This is the right-hand rail of a lifting roller deck; 50 a year. Take y from the roller row's middle, z from the roller axes. Seven fixed axles, 31.7 mm round with flats 20 mm apart, end in its inner side every 222.25 mm and must lift out upward. Cross plates 25.4 mm thick pass through below z = 0 at y = −370, −111, 111 and 300. Its front end, y = −710, meets a brace that runs outward and 22° back. A motor plate bolts to the outer side at y = 603 and 693, z = −37, and a chain guard lies on top. Boards pass at z = 44. Each axle brings up to 3.5 kN, the front one briefly 10.8 kN while a stack rolls on.

I use hollow section of 50.8 × 101.6 mm with a 6.35 mm wall, its top at z = 25.5 and so clear of the boards. Seven slots 22 mm wide, open at the top, are milled 14 mm into the inner side. The axle's round lies on the slot's floor and its flats between the sides, so it can't turn.

Notches 25.8 mm wide come up from below for the cross plates. Their round tops leave 12.6 mm of rail above, and welding to the plates closes the section again. If the front axle's 10.8 kN hung free beyond the first plate, with no help from the brace, the stress would be highest at the next axle's slot, 222 mm behind it: roughly 100 MPa, which S235 carries.

The front end is sawn 56° from square, which halves the 68° corner with the brace. Four M6 threads in the top hold the guard. The two motor bolts sit near the open rear end, where their nuts go in.

The model, in CadQuery:

```python
"""Deck drive rail. The origin lies in the middle of the section, 25.3 below the roller axes; +x is the outer side."""

import math
import cadquery as cq

IN = 25.4  # bar, tube and plate are stocked in inch sizes
T6 = 6.35
T13 = 12.7
THICK_WALL = T6
LIGHT = 2 * IN
HEAVY = 4 * IN
CHAIN_10B = (15.875, 10.16, 9.65, 1.6, 14.7, 5.08, 19.6, 9.0)
UCP205 = (IN, 36.5, 140, 38, 105, 13, 15, 71, 34.1, 14.3, 33.8)
AXLE_BEARING = (1.25 * IN, 40.4, 62, 16, 9.53)
ROLLER_TEETH = 12
DECK_PITCH = 14 * CHAIN_10B[0]
AXLE_D = AXLE_BEARING[0] - 0.04  # the standing inner rings slide on
AXLE_SLOT, AXLE_SEAT_R, AXLE_SLOT_R, AXLE_SLOT_DEPTH = 22, 16, 3.25, 14  # the open slot that it drops into
SLEEPER_TOP = T13 + LIGHT
PEDESTAL_H = 2.25 * IN
COUNTER_Z = SLEEPER_TOP + PEDESTAL_H + UCP205[1]
FLOOR_TEETH = 15
FLOOR_R, ROLLER_R = [CHAIN_10B[0] / 2 / math.sin(math.pi / teeth) for teeth in (FLOOR_TEETH, ROLLER_TEETH)]
FLOOR_Z = COUNTER_Z + FLOOR_R - ROLLER_R  # axes of the floor rollers
FLOOR_RAIL_H = 5.5 * IN
RAIL_RISE = SLEEPER_TOP + FLOOR_RAIL_H - FLOOR_Z  # a floor rail's top, and each chain guard's underside, over the roller axes
DECK_Z = 385
DECK_ROLLERS = [-690 + k * DECK_PITCH for k in range(7)]
DECK_RAIL_L, DECK_RAIL_Y = 1420, DECK_ROLLERS[3]
GUARD_STEP = 13
GUARD_SCREW_X, DECK_GUARD_SCREWS = 31, (-540, -180, 180, 540)
DECK_RISE = RAIL_RISE - GUARD_STEP  # the frame's top over the roller axes
DECK_RAIL_Z = DECK_Z + DECK_RISE - HEAVY / 2
DECK_BEAM_YS = (-370, -111, 111, 300)  # from the roller row's middle: between the rollers
DECK_BEAM_T, DECK_BEAM_PLAY = IN, 0.4  # beams and rails are notched into each other
DECK_PLATE_YS = (580, 670)
DECK_PLATE_Z = 348
DIAGONAL_ANGLE = 22  # the brace, here called the diagonal, is mitred to the rail's front end and runs so far back
CLEAR = {4: 4.5, 5: 5.5, 6: 6.6, 8: 9, 10: 11, 12: 13.5, 16: 17.5, 20: 20.5, 24: 26}


def box_tube(size, wall):
    """A sawn hollow section along y, about its middle; size is x, y, z."""
    w, length, h = size
    bore = cq.Workplane("XY").box(w - 2 * wall, length, h - 2 * wall).edges("|Y").fillet(wall)
    return cq.Workplane("XY").box(w, length, h).edges("|Y").fillet(2 * wall).cut(bore)


def slanted_end(piece, corner, angle):
    """Saws a piece off along an upright plane through corner; angle is the way in which the new face looks, from +x."""
    a = math.radians(angle)
    plane = cq.Plane(origin=(*corner, 0), xDir=(0, 0, 1), normal=(math.cos(a), math.sin(a), 0))
    return piece.cut(cq.Workplane(plane).rect(2 * HEAVY, 2 * HEAVY).extrude(2 * HEAVY))


MITRE = 45 + DIAGONAL_ANGLE / 2  # of rail and diagonal, from a square cut


def axle_slot(rise):
    """An axle's round lies on its floor and the flats between its sides; it is open at the top."""
    x = AXLE_SLOT / 2
    low = AXLE_SEAT_R - AXLE_D / 2 - math.sqrt(AXLE_SEAT_R**2 - x**2)
    return (
        cq.Workplane("YZ")
        .moveTo(-x, rise)
        .lineTo(-x, low)
        .threePointArc((0, -AXLE_D / 2), (x, low))
        .lineTo(x, rise)
        .close()
        .extrude(AXLE_SLOT_DEPTH)
        .edges("|X")
        .edges("<Z")
        .fillet(AXLE_SLOT_R)
    )


def axle_places(rollers):
    return [y - (rollers[0] + rollers[-1]) / 2 for y in rollers]


def conveyor_rail(length, height, rise, rollers):
    """A rail with its roller side toward -x, and its top by rise over the roller axes."""
    slot = axle_slot(rise)
    rail = box_tube((LIGHT, length, height), THICK_WALL)
    for y in axle_places(rollers):
        rail = rail.cut(slot.translate((-LIGHT / 2, y, height / 2 - rise)))
    return rail


BEAM_NOTCH_W = DECK_BEAM_T + DECK_BEAM_PLAY


def beam_notches(side):
    """Along the right or the left rail, which is turned end for end."""
    return sorted(side * y for y in DECK_BEAM_YS)


def deck_rail(side):
    rail = conveyor_rail(DECK_RAIL_L, HEAVY, DECK_RISE, DECK_ROLLERS)
    rail = slanted_end(rail, (-LIGHT / 2, -side * DECK_RAIL_L / 2), side * (MITRE - 90))
    notches = (  # the beams pass through, and are welded to the rail's sides and bottom
        cq.Workplane("YZ")
        .pushPoints([(y, -DECK_RISE) for y in beam_notches(side)])
        .slot2D(HEAVY + BEAM_NOTCH_W, BEAM_NOTCH_W, 90)
        .extrude(LIGHT / 2, both=True)
    )
    return rail.cut(notches)


guard_holes = (  # M6
    cq.Workplane("XY", origin=(0, 0, HEAVY / 2))
    .pushPoints([(GUARD_SCREW_X - LIGHT / 2, y) for y in DECK_GUARD_SCREWS])
    .circle(6 / 2)
    .extrude(-THICK_WALL)
)
plate_holes = (  # the motor plate's nuts go in at the open end
    cq.Workplane("YZ", origin=(LIGHT / 2, 0, 0))
    .pushPoints([(y - DECK_RAIL_Y, DECK_PLATE_Z - DECK_RAIL_Z) for y in DECK_PLATE_YS])
    .circle(CLEAR[12] / 2)
    .extrude(-THICK_WALL)
)

result = deck_rail(1).cut(guard_holes).cut(plate_holes)
```
